A robot mower needs a cover over its right rear wheel, which is also the base of a satellite antenna. Distances are outward from the machine's middle, rearward from midway between the axles, and up from the ground.

- Wheel: 340 mm across, 331 to 455 mm out, axle 330 mm rearward and 170 mm up.
- Side wall: steel, outer face 322 mm out. The cover joins it permanently between 135 and 482 mm rearward, with its top 422 mm up. The wall's rear edge slants forward going down: it lies 482 mm rearward at 422 mm up, and 466 mm at 365 mm up.
- Antenna mast: 27 mm foot, held by an M10 screw from below, 404 mm out and 409 mm rearward. With its antenna it weighs 0.5 kg and shakes on rough ground. A 5 mm steel plate, 40 mm wide, lies under the cover here, from wall to outer edge.
- Antenna cable: grommet for a 30 mm hole, 345 mm out and 446 mm rearward.
- Overall machine width: 1,100 mm at most.
- Rain must run off outward. 200 needed a year.

The cover is welded to a steel wall and has to stay stiff with an antenna on it, so I fold it from 1.5 mm mild steel. At 200 a year a laser blank and three bends need no tool of their own.

The top slopes 4 degrees outward to shed rain and ends 454 mm out, about level with the tyre. All three free sides turn down. The outer lip is 22 mm deep. The front and rear faces deepen from there to 57 mm at the wall, where the bending moment is greatest. In plan these two faces run at an angle, so the cover narrows from the wall to its lip. The lip's lower edge is about 391 mm up, some 50 mm above the top of the tyre.

The rear face leans forward with the wall's edge. If it dropped straight down at 482 mm rearward, the edge would slant away from it and leave a gap of 16 mm at the foot, too wide to weld. Its inner side meets the wall 480 mm rearward at the top and 464 mm at the foot. The sheet takes up 1.6 mm behind that, so its whole thickness lies on the wall. The lip's lower rear corner lies 6 mm ahead of the upper one. The rear bend closes to 76 degrees, which a press brake's standard acute tools can fold.

The mast's screw comes up through the plate below and an 11 mm hole in the cover. The plate takes the moment to the wall, so the thin sheet only has to be clamped. The second hole is 30 mm, for the grommet.

CAD program (CadQuery, mm):

```python
"""Right rear fender."""

import math
import cadquery as cq

BODY_T = 2
SKIN_T = 1.5
SEAM = 0.1  # each edge stands back this much from a weld seam
EDGE_BREAK = 0.3  # blanks that are too large to tumble are brushed before bending
HALF = 320  # between the side walls
WALL_X = HALF + BODY_T
REAR_FENDER_END = (480, 464)  # where the rear face meets the wall, at its top and its foot: it leans with the wall's edge
REAR_FENDER_X, REAR_FENDER_SLOPE, REAR_FENDER_Z, REAR_FENDER_ROOT = 454, 4, 422, 365
REAR_FENDER_Y = (135, 248, 441)  # root, and both ends of the lip
LIP = 22
MAST_AT = (404, 409)
FENDER_GROMMET = (345, 446)
CLEAR = {3: 3.4, 4: 4.5, 5: 5.5, 6: 6.6, 8: 9, 10: 11}


def tan(degrees):
    return math.tan(math.radians(degrees))


def rear_fender_z(x):
    return REAR_FENDER_Z - (x - WALL_X) * tan(REAR_FENDER_SLOPE)


def fender_seat(spot):
    return cq.Plane((spot[0], spot[1], rear_fender_z(spot[0])), (0, 1, 0), (tan(REAR_FENDER_SLOPE), 0, 1))


def normal_of(points):
    return (points[1] - points[0]).cross(points[2] - points[1]).normalized()


def flat(points, back, t, edge):
    """One flat panel, each side set back by its own amount, with the cut sides broken by `edge`. Returns its corners and its body."""
    normal = normal_of(points)
    inward = [normal.cross((b - a).normalized()) for a, b in zip(points, points[1:] + points[:1])]
    corners = []
    for k, a in enumerate(points):
        u, v, du, dv = inward[k - 1], inward[k], back[k - 1], back[k]
        c = u.dot(v)
        corners.append(a + (u * (du - c * dv) + v * (dv - c * du)) * (1 / (1 - c * c)))
    cut = [(a + b) * 0.5 + normal * up
           for a, b, d in zip(corners, corners[1:] + corners[:1], back) if d == SEAM
           for up in (0, t)]
    solid = cq.Solid.extrudeLinear(cq.Wire.makePolygon(corners, close=True), [], normal * t)
    body = cq.Workplane(obj=solid).edges().filter(lambda e: e.Center() in cut).chamfer(edge)
    return corners, body


def folded(top, low, t, edge):
    """Folded sheet: a top panel with a flange down to `low` from each side but its last. The metal lies outside the panels; the inside radius is t."""
    top, low = [cq.Vector(*p) for p in top], [cq.Vector(*p) for p in low]
    up = normal_of(top)
    flanges = [[top[k + 1], top[k], low[k], low[k + 1]] for k in range(len(top) - 1)]
    turns = [math.degrees(up.getAngle(normal_of(flange))) for flange in flanges]
    backs = [t * tan(turn / 2) for turn in turns]
    corners, body = flat(top, backs + [SEAM], t, edge)
    for k, (flange, turn, back) in enumerate(zip(flanges, turns, backs)):
        (d, c, *_), panel = flat(flange, [back, SEAM, SEAM, SEAM], t, edge)
        a, b = corners[k], corners[k + 1]
        way = (b - a).normalized()
        relief = (t if k > 0 else 0, t if k < len(flanges) - 1 else 0)  # where two bends meet
        start = a + way * max((c - a).dot(way), relief[0])
        end = b + way * min((d - b).dot(way), -relief[1])
        section = cq.Wire.makePolygon([start, end, end + up * t, start + up * t], close=True)
        axis = start - up * t
        bend = cq.Solid.revolve(section, [], turn, axis, axis + way)
        body = body.union(cq.Workplane(obj=bend)).union(panel)
    return body


def hole(plane, d, reach=8):
    return cq.Workplane(plane).circle(d / 2).extrude(reach, both=True)


def make_left_rear_fender(edge=EDGE_BREAK):
    x, (root_y, front_y, rear_y), (end_y, foot_y) = REAR_FENDER_X, REAR_FENDER_Y, REAR_FENDER_END
    lean = (end_y - foot_y) / (REAR_FENDER_Z - REAR_FENDER_ROOT)
    top = [(u, y, rear_fender_z(u)) for u, y in ((WALL_X, root_y), (x, front_y), (x, rear_y), (WALL_X, end_y))]
    low = [(u, y, REAR_FENDER_ROOT if u == WALL_X else z - LIP) for u, y, z in top]
    low[2:] = [(u, y - lean * (z - foot_z), foot_z) for (u, y, z), (_, _, foot_z) in zip(top[2:], low[2:])]  # the same lean at both ends keeps the rear face flat
    return (
        folded(top, low, SKIN_T, edge)
        .cut(hole(fender_seat(MAST_AT), CLEAR[10]))
        .cut(hole(fender_seat(FENDER_GROMMET), 30))
    )


part = make_left_rear_fender()

result = part.mirror("YZ")
```
